Design the last gear in the drive of a sludge auger. It sits in the middle of the auger's shaft, inside a greased case.

- Mates with a 39-tooth spur gear, module 2, 20° pressure angle, face 15 mm, at 87 mm centre distance.
- Shaft: 30 mm, with a parallel key 8 × 7 × 32 mm.
- A taper roller bearing stands on each side, inner ring starting 22 mm from the gear's middle plane. A 0.5 mm shim, 30 × 36 mm, lies between.
- The bearings' cages may reach inward: within 4 mm of the shims, stay inside 36 mm diameter.
- The gear's body spaces the two bearings.
- Torque: 100 N·m steady, 160 N·m at a jam; up to 90 rpm.
- 30 a year.

The centre distance settles the teeth: 2 × 87 / 2 − 39 = 48, so the pitch diameter is 96 mm. A jam puts 160 / 0.048 = 3.3 kN on one tooth. Over the 15 mm face that is roughly 270 MPa in bending, which case-hardened 16MnCr5 bears while its flanks resist wear.

The hub is 43 mm long, so with a shim at each end it exactly fills the space between the bearings and no separate spacers are needed. It is 44 mm across beside the teeth, and drops to 36 mm for the last 4 mm at each end to stay clear of the cages.

The blank is turned and keyed, the teeth are hobbed, and the bore is ground to 30.02 mm after hardening. The keyway runs right through, so it can be broached in one pass. It reaches 18.3 mm from the axis and so slits the 36 mm ends, which only space the bearings; the torque passes through the 44 mm hub.

CAD program (CadQuery, mm):

```python
"""Auger wheel."""

from math import acos, cos, degrees, pi, radians, sin, tan
import cadquery as cq

EDGE = 0.5  # lead-in on turned corners


def polar(r, angle):
    return (r * cos(radians(angle)), r * sin(radians(angle)))


BACKLASH = 0.08
AUGER_MODULE = 2
WHEEL_TEETH = 48
FACE_W = 15
AUGER_BEARING = (30, 55, 17, 13)
AUGER_BEARING_Y = 22
SHIM, CAGE_ROOM = (30, 36, 0.5), 4  # chosen so that the clamped bearings keep 0.03 of end float; shim and wheel stay inside the bearing's cage
SHAFT_D = AUGER_BEARING[0]
SHAFT_KEY = (8, 18.3)
HUB_D = 44
WHEEL_END = AUGER_BEARING_Y - SHIM[2]


def flank(module, teeth, thickness, low, high):
    """An involute as (radius, half angle of the tooth), from radius low to high."""
    pitch = module * teeth / 2
    base, involute = pitch * cos(radians(20)), lambda a: tan(a) - a
    radii = [low + (high - low) * (k / 4) ** 1.5 for k in range(5)]
    return [(r, degrees(thickness / (2 * pitch) + involute(radians(20)) - involute(acos(base / r)))) for r in radii]


def spur_gear(module, teeth, start, width):
    """Spur teeth of 20 degrees with a tooth on x, from start over width."""
    pitch = module * teeth / 2
    low, high = pitch - 1.25 * module, pitch + module
    side = flank(module, teeth, module * pi / 2 - BACKLASH, low, high)
    outline = cq.Workplane("XY", origin=(0, 0, start)).moveTo(*polar(low, -side[0][1]))
    for k in range(teeth):
        middle = 360 * k / teeth
        up, down = ([polar(r, middle + way * a) for r, a in side] for way in (-1, 1))
        outline = (
            outline.threePointArc(up[1], up[2])
            .threePointArc(up[3], up[4])
            .threePointArc(polar(high, middle), down[4])
            .threePointArc(down[3], down[2])
            .threePointArc(down[1], down[0])
            .threePointArc(polar(low, 360 * (k + 0.5) / teeth), polar(low, 360 * (k + 1) / teeth - side[0][1]))
        )
    return outline.close().extrude(width)


def make_auger_wheel():
    hub = cq.Workplane("XY").circle(HUB_D / 2).extrude(WHEEL_END - CAGE_ROOM, both=True)
    ends = cq.Workplane("XY").circle(SHIM[1] / 2).extrude(WHEEL_END, both=True)
    bore = cq.Workplane("XY").circle((SHAFT_D + 0.02) / 2).extrude(WHEEL_END, both=True)
    keyway = cq.Workplane("XY").box(SHAFT_KEY[1], SHAFT_KEY[0], 2 * WHEEL_END, centered=(False, True, True))
    return (
        spur_gear(AUGER_MODULE, WHEEL_TEETH, -FACE_W / 2, FACE_W)
        .union(hub)
        .union(ends)
        .cut(bore)
        .faces("<Z or >Z")
        .edges(cq.selectors.RadiusNthSelector(0))
        .chamfer(EDGE)
        .cut(keyway)
    )


result = make_auger_wheel()
```
